Our robot's front door is lifted and lowered with one hand, and the user may take hold anywhere along the handle. The hand's force is 30 N at most. We need 150 handles a year.

The door is a clear PET sheet, 4 mm thick. It has two 6 mm holes, 660 mm apart on a level line, for screws from the inside. A washer, 15 mm across and 1 mm thick, lies on the sheet under each foot of the handle. The sheet is flat for 130 mm beyond each hole.

A gloved hand needs at least 28 mm between the door and the grip. The handle may stand out up to 125 mm before the robot gets too deep for its bench.

It is touched at every run and wiped with 70% ethanol each time, so the surface has to last without care.

A round bar bent at both ends gives a grip over nearly the full 660 mm from one piece. I take 10 mm rod of stainless 304, which needs no paint that ethanol and hands could wear away.

A pull of 30 N at mid-length, with the ends taken as free to tilt, gives 30 x 660 / 4 / 98 = 50 MPa and a sag of 1.9 mm. The same rod in aluminium would give way by 5.3 mm and feel weak.

The legs are 34 mm long to the middle of the grip. With the washer, 30 mm stays free for the fingers, and the handle stands out only 40 mm.

The bends have a radius of 15 mm at the rod's centre. That leaves 19 mm of straight leg, enough for an M5 thread 12 mm deep in each end. The screws come from behind the door, so the front stays smooth to wipe.

The model, in OpenSCAD:

```openscad
// Handle.

$fn = 96;

SIDES = [-1, 1];
HANDLE_HALF = 330;
HANDLE_OUT = 35;
HANDLE_D = 10;
HANDLE_R = 15;
HANDLE_LEG = HANDLE_OUT - 1;  // it stands on a washer

HOLE_D = 5;
HOLE_DEPTH = 12;
eps = 0.01;

// One leg with the bend that joins it to the grip, on the +x side.
module leg() {
    translate([HANDLE_HALF, 0, 0])
        rotate([90, 0, 0])
            cylinder(d = HANDLE_D, h = HANDLE_LEG - HANDLE_R + eps);

    translate([HANDLE_HALF - HANDLE_R, HANDLE_R - HANDLE_LEG, 0])
        rotate([0, 0, -90])
            rotate_extrude(angle = 90)
                translate([HANDLE_R, 0])
                    circle(d = HANDLE_D);
}

module bar() {
    translate([0, -HANDLE_LEG, 0])
        rotate([0, 90, 0])
            cylinder(d = HANDLE_D, h = 2 * (HANDLE_HALF - HANDLE_R + eps), center = true);
}

difference() {
    union() {
        bar();
        leg();
        mirror([1, 0, 0]) leg();
    }

    for (s = SIDES)
        translate([s * HANDLE_HALF, eps, 0])
            rotate([90, 0, 0])
                cylinder(d = HOLE_D, h = HOLE_DEPTH + eps);
}
```
